In a servo motor's stator, enamelled wire is wound tightly round steel teeth. One liner on each side of a tooth keeps the wire off the steel.

The tooth's profile, with x from the motor axis and y from the tooth's centre line:
- Side at y = 3.5, from x = 25.35 to 33.4.
- Slot bottom at x = 33.4, out to the joint with the next tooth at y = 8.95.
- Tip face, 1.65 mm long, at 65° to the tooth's side, from its inner end out to x = 24.65, y = 5.
- Inner corners of 0.5 mm radius.

The stack is 38 mm long. Moulded insulators 2.5 mm high lie on both its ends, flush with the tooth's sides, and must be kept square until the coil holds them. The supply is 125 V and the winding reaches about 110 °C. Room taken from the slot is lost to copper. 2.4 million a year.

Film takes the least room from the copper. This is adhesive polyester film, 0.2 mm thick, cut on a steel-rule die and folded hot in two places. At 125 V the stress across it is below 1 kV/mm, so most of its thickness is reserve against wire pressed in during winding.

One piece covers all three faces. The wing on the slot's bottom ends at y = 8.8, 0.15 mm short of the joint, so it cannot be pinched when the ring closes. The flap on the tip is 1.9 mm long and runs about 0.25 mm past the steel's edge, where a turn of wire might otherwise touch.

The liner is 42 mm long. It runs 2 mm past each end of the stack and sticks to the insulators' sides. That covers the steel's sharp end edges and holds the insulators square for winding.

The part in FreeCAD (millimetres):

```python
"""Slot liner."""

from math import cos, radians, sin, tan

import FreeCAD as App
import Part
from FreeCAD import Vector

STACK_L = 38
TOOTH_W = 7
TIP_ROOT = 25.35
TIP_SLOPE = 65
SLOT_BOTTOM = 33.4
SLOT_R = 0.5
LINER_T, LINER_WING, LINER_FLAP, LINER_LAP = 0.2, 8.8, 1.9, 2
LINER_L = STACK_L + 2 * LINER_LAP


def polar(radius, angle):
    return radius * cos(radians(angle)), radius * sin(radians(angle))


def outline(corners):
    """A face through corners (x, y), or (x, y, radius) where they are rounded."""
    points = [Vector(corner[0], corner[1], 0) for corner in corners]
    bends = []
    for i, (x, y, *radius) in enumerate(corners):
        point = points[i]
        if radius:
            back = (points[i - 1] - point).normalize()
            ahead = (points[(i + 1) % len(points)] - point).normalize()
            half = back.getAngle(ahead) / 2
            setback = radius[0] / tan(half)
            middle = (back + ahead).normalize() * (radius[0] / sin(half) - radius[0])
            bends.append((point + back * setback, point + middle, point + ahead * setback))
        else:
            bends.append((point,))
    edges = []
    for i, bend in enumerate(bends):
        if len(bend) == 3:
            edges.append(Part.Arc(*bend).toShape())
        edges.append(Part.LineSegment(bend[-1], bends[(i + 1) % len(bends)][0]).toShape())
    return Part.Face(Part.Wire(edges))


def slope(height, angle):
    return height * tan(radians(angle))


def make_slot_liner():
    """An adhesive film folded twice: along the slot's bottom, the tooth's side and the tooth's tip.

    It runs past both ends of the stack and laps the insulators, which it holds square for winding.
    """
    side, inside = TOOTH_W / 2, SLOT_R - LINER_T
    along, across = polar(LINER_FLAP, 180 - TIP_SLOPE), polar(LINER_T, 90 - TIP_SLOPE)
    tip = (TIP_ROOT + along[0], side + along[1])
    corners = [(SLOT_BOTTOM, LINER_WING), (SLOT_BOTTOM - LINER_T, LINER_WING), (SLOT_BOTTOM - LINER_T, side + LINER_T, inside),
               (TIP_ROOT + slope(LINER_T, TIP_SLOPE / 2), side + LINER_T, inside), (tip[0] + across[0], tip[1] + across[1]), tip,
               (TIP_ROOT, side, SLOT_R), (SLOT_BOTTOM, side, SLOT_R)]
    return outline(corners).translated(Vector(0, 0, -LINER_LAP)).extrude(Vector(0, 0, LINER_L))


result = make_slot_liner()
Part.show(result)
```
